A micro servo turns a range sensor on the nose of a small robot, and this bracket joins it to the bumper. The datum is midway between two forward-facing M5 threads, 32 mm apart. The servo's axis is upright, 17 mm ahead of the datum, and its ears rest 34.5 mm above it. Its body is 22.8 x 12.2 mm, hangs 15.9 mm below the ears and has its middle 5.3 mm to the robot's right of the axis; the ears' holes are 27.8 mm apart. The cab's lower edge comes within reach: 24 mm from the middle it is 4.6 mm ahead and 19 mm up, and it rises toward the middle. A knock may push the sensor backward with 20 N, 63.5 mm above the datum. Indoor use; 1,000 a year.

The servo hangs by its ears, so the top is a fork: a 23.3 mm opening between two arms 6.5 mm wide. Below it, a web leans forward by 26 degrees to pass in front of the cab's edge and ends in an upright foot, 47 mm wide, with two M5 holes.

The knock decides the thickness. Near the top of the web the lever is 32 mm: 20 × 32 = 640 N mm on two arms of 1.5 mm steel gives about 130 MPa. In 1 mm steel it would be 2.25 times that, above the yield of about 210 MPa. Lower down the moment grows, so the web widens toward the foot.

It is laser cut, folded twice and powder coated. The holes for the ears end 1.3 mm from a bend, which would distort them, so they are drilled after folding.

The model, in CadQuery:

```python
"""Servo bracket. A foot on the bumper, a web that leans clear of the cab's edge, and a fork for the servo's ears.

x is the robot's left, the nose points to -y and the floor is z = 0. The brief's datum is at (0, -125, 44), on the foot's rear face.
"""

import math
import cadquery as cq

PLATE = 1.5  # the bracket's thickness
BEND_R = 1  # inside radius of every bend
CLEAR = {2: 2.4, 3: 3.4, 4: 4.5, 5: 5.5, 6: 6.6}  # clearance holes by thread
RIVET_HEAD = 0.5  # the M5 threads' heads stand so far out of the bumper, and the foot rests on them
BUMPER_Y = -124.5
NOSE_PITCH, NOSE_Z = 32, 44  # the two M5 threads for attachments
PAN_Y, SHELF_Z = -142, 78.5
SERVO_L = 22.8
SERVO_W = 12.2
SERVO_AXIS = 6.1
EAR_PITCH = 27.8
SERVO_X = SERVO_AXIS - SERVO_L / 2
BRACKET_W, BRACKET_FOOT_H, FORK_ARM, FORK_PLAY = 47, 7, 6.5, 0.5
BRACKET_KNEE_Z, BRACKET_LEAN, FORK_ROOT, FORK_TAPER = 52, 26, 17, 26


def both_sides(half):
    """A line of points with its mirror image before it."""
    return [(-x, y) for x, y in reversed(half)] + list(half)


def beside(line, distance):
    """The line that runs at a distance to the right of this one, with mitred corners."""
    points = [cq.Vector(*p) for p in line]
    rights = [(b - a).normalized().cross(cq.Vector(0, 0, 1)) for a, b in zip(points, points[1:])]
    pairs = zip(rights[:1] + rights, rights + rights[-1:])
    return [(p + (m + n) * (distance / (1 + m.dot(n)))).toTuple()[:2] for p, (m, n) in zip(points, pairs)]


def strip(line, thickness, width):
    """A strip across the robot, bent to the right: the line is its outer face, and the metal lies to its right."""
    back = beside(line, thickness)
    body = (
        cq.Workplane("YZ", origin=(-width / 2, 0, 0))
        .polyline(line + back[::-1])
        .close()
        .extrude(width)
    )
    for outer, inner in list(zip(line, back))[1:-1]:
        body = body.edges(cq.selectors.NearestToPointSelector((0, *inner))).fillet(BEND_R)
        body = body.edges(cq.selectors.NearestToPointSelector((0, *outer))).fillet(BEND_R + thickness)
    return body


def ramp(y, z, slope):
    """A plane across the robot that rises from (y, z) toward the tail, or toward the nose if the slope is over 90 degrees."""
    return cq.Plane((0, y, z), (1, 0, 0), (0, -math.sin(math.radians(slope)), math.cos(math.radians(slope))))


EAR_PLACES = [(SERVO_X + side * EAR_PITCH / 2, PAN_Y) for side in (-1, 1)]

foot_y = BUMPER_Y - RIVET_HEAD
shelf_y = foot_y - (SHELF_Z - BRACKET_KNEE_Z) * math.tan(math.radians(BRACKET_LEAN))
gap = SERVO_L + FORK_PLAY
arm_x = SERVO_X + gap / 2 + FORK_ARM

line = [
    (PAN_Y - SERVO_W / 2, SHELF_Z),
    (shelf_y, SHELF_Z),
    (foot_y, BRACKET_KNEE_Z),
    (foot_y, NOSE_Z - BRACKET_FOOT_H),
]
web = cq.Workplane(ramp(foot_y, BRACKET_KNEE_Z, 90 + BRACKET_LEAN)).workplane(offset=-FORK_ROOT)
servo_gap = (
    web.center(SERVO_X, 2 * FORK_ROOT)
    .placeSketch(cq.Sketch().rect(gap, 2 * FORK_ROOT).vertices().fillet(1))
    .extrude(2 * FORK_ROOT)
)
flank = (
    web.polyline([
        (BRACKET_W / 2, FORK_ARM),
        (BRACKET_W / 2, 3 * FORK_ROOT),
        (arm_x, 3 * FORK_ROOT),
        (arm_x, FORK_TAPER),
    ])
    .close()
    .extrude(2 * FORK_ROOT)
)
ear_holes = (
    cq.Workplane("XY", origin=(0, 0, SHELF_Z))
    .pushPoints(EAR_PLACES)
    .circle(CLEAR[2] / 2)
    .extrude(-PLATE)
)
nose_holes = (
    cq.Workplane("XZ", origin=(0, foot_y, 0))
    .pushPoints(both_sides([(NOSE_PITCH / 2, NOSE_Z)]))
    .circle(CLEAR[5] / 2)
    .extrude(PLATE)
)

result = strip(line, PLATE, BRACKET_W).cut(servo_gap).cut(flank).cut(ear_holes).cut(nose_holes)
```
